We need a fitting that stands a thin post on the right top corner of a small robot's leaning frame. Take as datum the point where the post's axis crosses a 1.2 mm cross pin.

The frame is a 4 mm plate, and the pin runs across it 2 mm below the upper face. Around the pin is a through mortise, 3.0 mm along the pin and 4.2 mm up the plate, its uphill upper edge bevelled 1.4 mm. The plate's face extends 4.5 mm uphill of the pin, 4.0 mm downhill and 3.7 mm to each side.

The post is a 2.5 mm rod. From the plate's normal it leans 36.5° uphill and 4° toward the robot's middle. Its end is a 45° wedge with a 0.9 mm tip, 4.5 mm from the datum, its edge running uphill but turned 4° outward about the post's axis; this wedge sets the post's rotation. Every stroke tips the post downhill with about 100 N mm, and a blocked arm with 180. The wires that lift the arm slant inward, so they also tip the post toward the robot's middle, with about 22 and 39 N mm, and twist it about the plate's normal with about 23 and 41. Twenty a year.

A tilted blind socket on a square tenon would take several set-ups to mill, so I print it in clear resin and drill only the pin hole, to 1.25 mm.

The sleeve is 4.8 mm across with a 2.6 mm bore, and holds the post from 4.5 to 10.2 mm above the pin. A vee in its floor beds the wedge and fixes the rotation.

The load tips the post downhill, so a heel reaches 3.2 mm behind the pin and presses flat on the plate while the pin holds the tenon down. Glue then only fills the play. The tenon is 2.8 x 4.0 mm with its long side in the direction of bending. Taken wholly in bending, 180 N mm gives 180 / 7.5 = 24 MPa, and the sideways 39 N mm adds 39 / 5.2 = 7.5 MPa, so the uphill outer corner bears 32 MPa before any notch effect. The twist puts no shear on a corner. The uphill root bears most of the tension, so it gets a 1.5 mm radius, for which the mortise's bevel has room. The outer root is in tension too but stays sharp, as the mortise has no bevel there. A blocked arm should still be tested.

The model, in OpenSCAD:

```openscad
// Right post socket.

$fn = 96;

RIGHT = 1;
SHEET = 4.0;
TRUSS_LEAN = 38.5;  // from the floor
MORTISE_WIDTH = 3.0;  // wider than 2.2 for the laser
MORTISE_LENGTH = 4.2;  // long for a strong tenon
ROOT_DEPTH = 2.0;  // of the root pin, from the upper face where the socket sits, whatever the sheet's true thickness
DOWEL = 2.5;
POST_RAKE = 2.0;  // backward
POST_TILT = 4.0;  // inward
SPLAY = 4.0;  // each arm points outward
SLEEVE = 4.8;
SLEEVE_ROUND = 0.4;  // the blend on the sleeve's rim
BORE = DOWEL + 0.1;  // glue gap
LEAD_IN = 0.3;  // at the mouths of sockets and pin holes and on pins and tenons
// posts and arms end in two flats at 45 degrees, which clock them in their sockets
WEDGE_TIP = 0.9;
WEDGE_ROOM = 0.1;
ROOT_SOCKET = [4.5, 10.2];  // from the root pin: floor, mouth
TENON_PLAY = 0.2;
TENON = MORTISE_WIDTH - TENON_PLAY;
TENON_LENGTH = MORTISE_LENGTH - TENON_PLAY;
TENON_ROOT = 1.5;  // radius from the tenon's front into the sleeve, on the side that the wires put in tension
// behind the root pin, and how far up the sleeve
HEEL = 3.2;
HEEL_WIDTH = 3.4;
HEEL_THICK = 1.2;
HEEL_TOP = 4.3;
PIN_HOLE = 1.25;
eps = 0.01;

lean = TRUSS_LEAN - POST_RAKE;

function up(forward, high) = [
    high * sin(lean) + forward * cos(lean),
    high * cos(lean) - forward * sin(lean)
];

module post_lean(side) {
    rotate([POST_RAKE - TRUSS_LEAN, 0, 0])
        rotate([0, -side * POST_TILT, 0])
            rotate([0, 0, -side * SPLAY])
                children();
}

// The room for a dowel, along z, with its lead-in. Pushed home, a wedge's flats
// bed in the vee without play, and its tip stays free.
module socket_room(floor_z, mouth) {
    bottom = floor_z - WEDGE_ROOM;
    difference() {
        rotate_extrude()
            polygon([
                [0, bottom],
                [BORE / 2, bottom],
                [BORE / 2, mouth - LEAD_IN],
                [BORE / 2 + LEAD_IN, mouth],
                [BORE / 2 + LEAD_IN, mouth + eps],
                [0, mouth + eps]
            ]);
        rotate([90, 0, 0])
            linear_extrude(2 * BORE, center = true)
                translate([0, floor_z - WEDGE_TIP / 2])
                    polygon([[0, 0], [-BORE, BORE], [-BORE, -BORE], [BORE, -BORE], [BORE, BORE]]);
    }
}

// The outside of a socket, along z, with its rim blended.
module sleeve(start, mouth) {
    rotate_extrude()
        polygon(concat(
            [[0, start], [SLEEVE / 2, start]],
            [for (i = [0 : 24])
                [SLEEVE / 2 - SLEEVE_ROUND + SLEEVE_ROUND * cos(i * 90 / 24),
                 mouth - SLEEVE_ROUND + SLEEVE_ROUND * sin(i * 90 / 24)]],
            [[0, mouth]]
        ));
}

module heel() {
    rotate([90, 0, 90])
        linear_extrude(HEEL_WIDTH, center = true)
            polygon([
                [-HEEL, ROOT_DEPTH],
                [TENON_LENGTH / 2, ROOT_DEPTH],
                up(0, HEEL_TOP),
                up(-SLEEVE / 2 + LEAD_IN, HEEL_TOP),
                [-HEEL, ROOT_DEPTH + HEEL_THICK]
            ]);
}

// The tenon bends with each stroke, so its front runs into the sleeve with a radius.
module tenon() {
    bottom = ROOT_DEPTH - SHEET;
    hull() {
        translate([0, 0, bottom])
            linear_extrude(SHEET + eps)
                square([TENON - 2 * LEAD_IN, TENON_LENGTH - 2 * LEAD_IN], center = true);
        translate([0, 0, bottom + LEAD_IN])
            linear_extrude(SHEET - LEAD_IN + eps)
                square([TENON, TENON_LENGTH], center = true);
    }
    rotate([90, 0, 90])
        linear_extrude(TENON, center = true)
            difference() {
                translate([TENON_LENGTH / 2 - eps, ROOT_DEPTH - TENON_ROOT])
                    square(TENON_ROOT + eps);
                translate([TENON_LENGTH / 2 + TENON_ROOT, ROOT_DEPTH - TENON_ROOT])
                    circle(TENON_ROOT);
            }
}

module pin_hole() {
    translate([TENON / 2 + eps, 0, 0])
        rotate([0, -90, 0]) {
            cylinder(d = PIN_HOLE, h = TENON + 2 * eps);
            cylinder(r1 = PIN_HOLE / 2 + LEAD_IN + eps, r2 = PIN_HOLE / 2, h = LEAD_IN + eps);
        }
}

// In the truss's directions, about the root pin. Sleeve and heel sit flat on the block.
// The wires tip the post backward: the heel presses on the block, the pin holds the
// square tenon down and the mortise keeps it upright; glue only fills the play.
module right_post_socket() {
    difference() {
        union() {
            difference() {
                post_lean(RIGHT) sleeve(0, ROOT_SOCKET[1]);
                translate([-10, -10, ROOT_DEPTH - 20]) cube(20);
            }
            heel();
            tenon();
        }
        pin_hole();
        post_lean(RIGHT) socket_room(ROOT_SOCKET[0], ROOT_SOCKET[1]);
    }
}

right_post_socket();
```
